- Ties the front legs of a chair below the seat, where everyone sees it.
- Take the midpoint between the two legs' axes, 300 mm above the floor, as datum.
- Each leg has a flat 193 mm to the side, 34.4 mm high. The leg is round and leans in, so the flat is 7 mm wide at its foot and 15 mm at its top. In it is a round-ended mortise 8 mm thick: 30 mm high for the first 7.2 mm, then only its upper 14 mm, down to 26.2 mm from the flat. A side rung's socket lies below that deeper part.
- A foot may push with 500 N in the middle, from any direction.
- Indoor use in heated rooms.
- 120 pieces a year, in a classical style.

The worst push is horizontal, across the bar's thin direction. With no help from the ends it gives 500 × 0.389 / 4 = 49 Nm. A walnut bar 34 mm high and 14 mm thick, cut 2.5 mm deep by a flute at mid-length, sees about 60 MPa, against a strength near 100.

The bar bows 14 mm forward. That curve is routed on edge, after the tenons have been cut while the blank is square. The tenons are stepped like the mortises: the full height near the shoulder resists twist, and the long upper part gives glue area above the rung's socket. Shoulders of 3 mm in front and behind close the joint, but they need a deeper flat than the brief's. At 193 mm the flat is narrower than the bar over most of its height, and at the bar's lower corners the leg would stand up to 1 mm off the shoulder. The leg's designer is therefore asked to cut both flats 1.5 mm deeper, to 194.5 mm from the datum, where they are wider than the bar from foot to top. The mortises go in by the same 1.5 mm, so that they keep their depths from the flat. The bar is drawn to suit, 389 mm between its shoulders, and its tenons keep their sizes. It doesn't fit legs with flats at 193 mm, which it would force 3 mm apart.

Thirteen short flutes at 29 mm pitch are cut from the front with a ball cutter of 4 mm radius, so each has a round top. The foot is squared with a chisel. Two scratched lines frame them, and the front edges are rounded to 2 mm.

The part in CadQuery (millimetres):

```python
"""Fluted stretcher. The origin is the brief's datum; x runs along the bar, y up and z forward."""

import math
import cadquery as cq

REAR_FOOT_X, SPAN = 168, 363  # rear foot from the centre line; foot to foot along a side
FLARE, SPLAY, RAKE = 8, 1, 1.2  # degrees: side in plan, side leaning in, legs leaning toward each other
SOLE = 6  # radius on which each foot stands
FLUTED_Z = 300
PLAY = 0.1
BAR_HAUNCH, BAR_TENON = (30, 8, 7), (14, 8, 19)  # the second goes on from the first, over the side stretcher's socket
BAR_HEIGHT, BAR_THICK, BAR_BOW, BAR_EDGE, BAR_LINE_Y = 34, 14, 14, 2, 12.5
BAR_SEAT = 18  # its flat on the leg, from the axis: deep enough to be wider than the bar
FLUTES, FLUTE_PITCH, FLUTE_R, FLUTE_DEPTH, FLUTE_Y = 13, 29, 4, 2.5, (-8, 5)
LINE = 1.5
LINE_DEPTH = 1


def turn(axis, angle):
    return cq.Location((0, 0, 0), axis, angle)


def side_frame(side):
    lift = SOLE * math.sin(math.radians(math.hypot(SPLAY, RAKE)))
    return cq.Location((side * REAR_FOOT_X, 0, lift)) * turn((0, 0, 1), side * FLARE) * turn((0, 1, 0), -side * SPLAY)


def front_leg_at(side):
    return side_frame(side) * cq.Location((0, -SPAN, 0)) * turn((1, 0, 0), -RAKE) * turn((0, 0, 1), -side * FLARE)


FRONT_AT = front_leg_at(1)
BAR_END = (FRONT_AT * cq.Location((0, 0, FLUTED_Z))).toTuple()[0]
BAR_HALF = round(2 * (BAR_END[0] - BAR_SEAT)) / 2  # to half a millimetre
BAR_RADIUS = round((BAR_HALF**2 + BAR_BOW**2) / (2 * BAR_BOW), -1)  # of its front face
BAR_FRONT = BAR_THICK / 2 + BAR_BOW
FLUTE_X = [(i - FLUTES // 2) * FLUTE_PITCH for i in range(FLUTES)]
BAR_ENDS = [
    ((BAR_HALF, 0, 0), BAR_HAUNCH),
    ((BAR_HALF + BAR_HAUNCH[2], (BAR_HAUNCH[0] - BAR_TENON[0]) / 2, 0), BAR_TENON),
]


def tenon(origin, size, play=PLAY):
    """A round-ended tenon on its shoulder."""
    width, thick, length = size
    return cq.Workplane("YZ", origin=origin).slot2D(width - play, thick - play).extrude(length)


def bow(x):
    """How far the front of the fluted stretcher lies forward of the datum."""
    return BAR_FRONT - BAR_RADIUS + math.sqrt(BAR_RADIUS**2 - x**2)


def flute():
    """Round at the top and cut square at the foot."""
    return (
        cq.Workplane("XY")
        .moveTo(0, FLUTE_Y[0])
        .lineTo(FLUTE_R, FLUTE_Y[0])
        .lineTo(FLUTE_R, FLUTE_Y[1])
        .tangentArcPoint((0, FLUTE_Y[1] + FLUTE_R), relative=False)
        .close()
        .revolve(360, (0, 0, 0), (0, 1, 0))
    )


section = (
    cq.Sketch()
    .push([(0, BAR_FRONT - BAR_THICK / 2)])
    .rect(BAR_HEIGHT, BAR_THICK)
    .reset()
    .vertices(">Y")
    .fillet(BAR_EDGE)
    .reset()
    .push([(BAR_LINE_Y, BAR_FRONT), (-BAR_LINE_Y, BAR_FRONT)])
    .rect(LINE, 2 * LINE_DEPTH, mode="s")
    .reset()
)

part = (
    cq.Workplane("YZ")
    .placeSketch(section)
    .revolve(360, (0, BAR_FRONT - BAR_RADIUS, 0), (1, BAR_FRONT - BAR_RADIUS, 0))
    .intersect(cq.Workplane("XY").box(2 * BAR_HALF, 2 * BAR_HEIGHT, 4 * BAR_FRONT))
)
for x in FLUTE_X:
    part = part.cut(flute().translate((x, 0, bow(x) + FLUTE_R - FLUTE_DEPTH)))
for end in BAR_ENDS:
    part = part.union(tenon(*end)).union(tenon(*end).mirror("YZ"))

result = part
```
